- Two identical pieces, face to face, join a brake wire to a fingertip plate and let the wire's end swing.
- Datum: the pivot axis, and the plane where the two pieces meet.
- Pivot: a 2 mm pin between two lugs, 4.0 mm apart inside and 3.3 mm in radius about the pin.
- The wire ends in a barrel nipple, 7 mm in diameter and 6 mm long, parallel to the pin and 10.5 mm behind it. The 1.6 mm wire leaves it toward the rear.
- Load: 51 N pull, 31 N push.
- The link swings about 15° in use.
- 200 pieces a year.

Because the nipple is already cast on the wire, the link must close round it from both sides. Each half has a 7.2 mm seat in a 9.8 mm barrel, and the halves are glued together and to the nipple. A slot 1 mm deep in each meeting face lets the wire out at the rear.

The arm is 1.7 mm thick in each half. Together they make 3.4 mm, which leaves 0.3 mm of play at each lug. Behind the lugs the halves widen to 3.3 mm each, so the 6 mm nipple lies wholly inside.

The pin hole is 2.3 mm, for free swing. The weakest section beside it is (6 − 2.3) × 3.4 = 12.6 mm², so 51 N gives about 4 MPa, low for PLA.

I print each half solid on its flat inner face. Both holes then stand upright and come out round, and the pull runs along the layers.

The model, in FreeCAD:

```python
"""Link half. Two of these, face to face, take the wire's nipple between them."""

import FreeCAD as App
import Part
from FreeCAD import Vector

FIT = 0.3
WIRE_HOLE = 2.2
NIPPLE_SEAT = 7.2
LUG_R = 3.3
PIN_D = 2
LINK_L = 10.5
BARREL_D = 9.8
BARREL_W = 6.6
ARM_W = 3.4
ARM_R = 3


def bore(shape, start, axis, d, length, lead_in=0):
    """A hole from start along axis, with a chamfered mouth."""
    shape = shape.cut(Part.makeCylinder(d / 2, length, start, axis))
    if lead_in:
        shape = shape.cut(Part.makeCone(d / 2 + lead_in, d / 2, lead_in, start, axis))
    return shape


up = Vector(0, 0, 1)
pin = Vector(0, 0, 0)
barrel = Vector(-LINK_L, 0, 0)

arm_end = Part.Arc(Vector(0, -ARM_R, 0), Vector(ARM_R, 0, 0), Vector(0, ARM_R, 0)).toShape()
arm_sides = Part.makePolygon([
    Vector(0, ARM_R, 0),
    Vector(-LINK_L, ARM_R + 0.4, 0),
    Vector(-LINK_L, -ARM_R - 0.4, 0),
    Vector(0, -ARM_R, 0),
])
arm = Part.Face(Part.Wire([arm_end] + arm_sides.Edges)).extrude(Vector(0, 0, ARM_W / 2))

web_profile = Part.makePolygon([
    Vector(-LINK_L, -ARM_R, 0),
    Vector(-LUG_R - 1.2, -ARM_R, 0),
    Vector(-LUG_R - 1.2, -ARM_R, ARM_W / 2),
    Vector(-LINK_L + BARREL_D / 2 - 1, -ARM_R, BARREL_W / 2),
    Vector(-LINK_L, -ARM_R, BARREL_W / 2),
    Vector(-LINK_L, -ARM_R, 0),
])
web = Part.Face(web_profile).extrude(Vector(0, 2 * ARM_R, 0))

half = arm.fuse(web).removeSplitter()
half = half.fuse(Part.makeCylinder(BARREL_D / 2, BARREL_W / 2, barrel, up)).removeSplitter()
half = bore(half, barrel, up, NIPPLE_SEAT, BARREL_W / 2, FIT)
half = bore(half, pin, up, PIN_D + FIT, ARM_W / 2)
half = half.cut(Part.makeBox(BARREL_D, 2 * WIRE_HOLE, WIRE_HOLE / 2 - 0.1,
                             Vector(-LINK_L - BARREL_D, -WIRE_HOLE, 0)))

result = half.removeSplitter()
Part.show(result)
```
